Two upright hydraulic columns are bolted into welded forks on a beam. Each column goes in with about 3 mm to spare, and something must take up that space so that the bolts don't bend the fork.

Requirements:
- Nominal space 1.52 mm on each side of a column; it varies from fork to fork with welding. Fill it within 0.1 mm.
- The column's contact face is 64 mm wide and 90 mm high, with four M10 bolts at ±22 mm across and ±30 mm up from its middle.
- The column pushes up or down with up to 24.5 kN, held by friction on its two sides. Each bolt clamps with about 27 kN.
- The joint is hosed daily.
- Four places on a machine, 480 a year.

Fitting by grinding would cost a fitter time on every column, so I use flat shims chosen from a set. This one is 1.52 mm, for a fork of nominal size. The same outline is also cut from 0.3, 0.46, 0.76 and 1.21 mm sheet, and stacked to come within 0.1 mm.

It covers the whole contact face, 64 × 90 mm, with 3 mm corners. Four bolts press it with 108 kN over about 5,400 mm², only 20 MPa, so it doesn't creep or thin. A smaller shim would leave the face's edges hollow.

Paint would settle under that pressure and loosen the bolts, so the shim must do without it. Stainless 304 stays sound bare in wash water. The holes are 11 mm, and a laser cuts every thickness from one drawing.

The part in build123d (millimetres):

```python
"""Column shim."""

from build123d import *

CLEAR = {3: 3.4, 5: 5.5, 6: 6.6, 8: 9, 10: 11, 12: 13.5, 14: 15.5, 16: 16.3, 20: 22}  # clearance holes by thread
SIDES = (-1, 1)  # left, right
PAD_W = 64
PAD_H = 90
PAD_BOLT = (22, 30)
SHIM_T = 1.52
CUT = Mode.SUBTRACT


def circles(d, points, mode=CUT):
    with Locations(*points):
        Circle(d / 2, mode=mode)


def four(x, y):
    return [(a * x, b * y) for a in SIDES for b in SIDES]


with BuildPart() as shim:
    with BuildSketch(Plane.YZ):
        RectangleRounded(PAD_W, PAD_H, 3)
        circles(CLEAR[10], four(*PAD_BOLT))
    extrude(amount=SHIM_T / 2, both=True)

result = shim.part
```
